The caliper's scale plate shows thousandths of an inch: 100 equal divisions to the turn, read under a needle whose tip sweeps at 16 mm radius. Marks should be at least 0.9 mm apart at that tip, and the user should be able to count in fives.

The plate turns with the bezel. It lies in a 36 mm bore and is bonded by its face to a white ring that covers everything outside 16.95 mm radius. From its underside, the fixed base is 0.05 mm below and the needle 0.8 mm or more above at rest. The needle's arbor comes up through the middle, 1.5 mm thick there, with a 1.97 mm shoulder just beneath.

Oily hands and workshop light; no load to speak of. Make it for 30,000 calipers a year.

At 16 mm radius 100 marks are 1.0 mm apart, which meets the 0.9 mm. Each is 0.3 mm wide, so more white than black shows between them. They run from 15.2 to 17.1 mm radius: the needle's tip lies over them, and their outer ends run under the white ring. Every fifth is 2.8 mm long in place of 1.9 mm, for counting. But the twenty long marks are all alike, so without figures nobody can tell which mark is zero once the bezel is turned. The figures 0, 10, 20 and so on to 90 therefore stand clockwise at every second long mark, 2 mm high and centred at 13 mm radius, which leaves 0.3 mm of white between figure and mark. Their straight strokes are 0.3 mm wide, like the marks.

The disc is 5052 aluminium, 35.9 mm across to drop into the bore. At 0.5 mm thick it stays flat and leaves the needle at least 0.3 mm. The 2.6 mm centre hole clears the arbor and its shoulder.

A laser cuts the disc and engraves the marks and figures 0.125 mm deep, a quarter of the thickness. The face is painted white and the marks and figures are filled black, so wiping doesn't wear them off.

The part in FreeCAD (millimetres):

```python
"""Dial."""

import FreeCAD as App
import Part
from FreeCAD import Vector

BEZEL_BORE = 36
DIAL_D, DIAL_T, DIAL_HOLE = BEZEL_BORE - 0.1, 0.5, 2.6
DIVISIONS, SCALE_R, MARK_W, MARK_L, FIFTH_MARK_L, MARK_DEEP = 100, 17.1, 0.3, 1.9, 2.8, DIAL_T / 4
FIGURE_R, FIGURE_H, DIGIT_W, DIGIT_STEP = 13, 2, 1.2, 1.7
# The strokes of the digits 0 to 9, from key to key of a telephone (1 2 3 on top, 7 8 9 at the bottom)
DIGITS = ("13971", "28", "136479", "1364697", "14639", "314697", "317964", "139", "4631796", "641397")


def figure(text):
    """What is engraved for a figure: it stands on +y, with its top outward."""
    strokes = []
    for k, digit in enumerate(text):
        middle = DIGIT_STEP * (k - (len(text) - 1) / 2)
        keys = [divmod(int(key) - 1, 3) for key in DIGITS[int(digit)]]
        points = [
            (middle + (column - 1) * (DIGIT_W - MARK_W) / 2, FIGURE_R + (1 - row) * (FIGURE_H - MARK_W) / 2)
            for row, column in keys
        ]
        for (x0, y0), (x1, y1) in zip(points, points[1:]):
            corner = Vector(min(x0, x1) - MARK_W / 2, min(y0, y1) - MARK_W / 2, DIAL_T - MARK_DEEP)
            strokes.append(Part.makeBox(abs(x1 - x0) + MARK_W, abs(y1 - y0) + MARK_W, MARK_DEEP, corner))
    return strokes[0].multiFuse(strokes[1:]).removeSplitter()


dial = Part.makeCylinder(DIAL_D / 2, DIAL_T).cut(Part.makeCylinder(DIAL_HOLE / 2, DIAL_T))

engraving = []
for n in range(DIVISIONS):
    length = MARK_L if n % 5 else FIFTH_MARK_L
    mark = Part.makeBox(length, MARK_W, MARK_DEEP, Vector(SCALE_R - length, -MARK_W / 2, DIAL_T - MARK_DEEP))
    engraving.append(mark.rotated(Vector(0, 0, 0), Vector(0, 0, 1), 360 * n / DIVISIONS))

for n in range(0, DIVISIONS, 10):  # clockwise, with 0 at the long mark on +x
    engraving.append(figure(str(n)).rotated(Vector(0, 0, 0), Vector(0, 0, 1), -90 - 360 * n / DIVISIONS))

result = dial.cut(engraving)
Part.show(result)
```
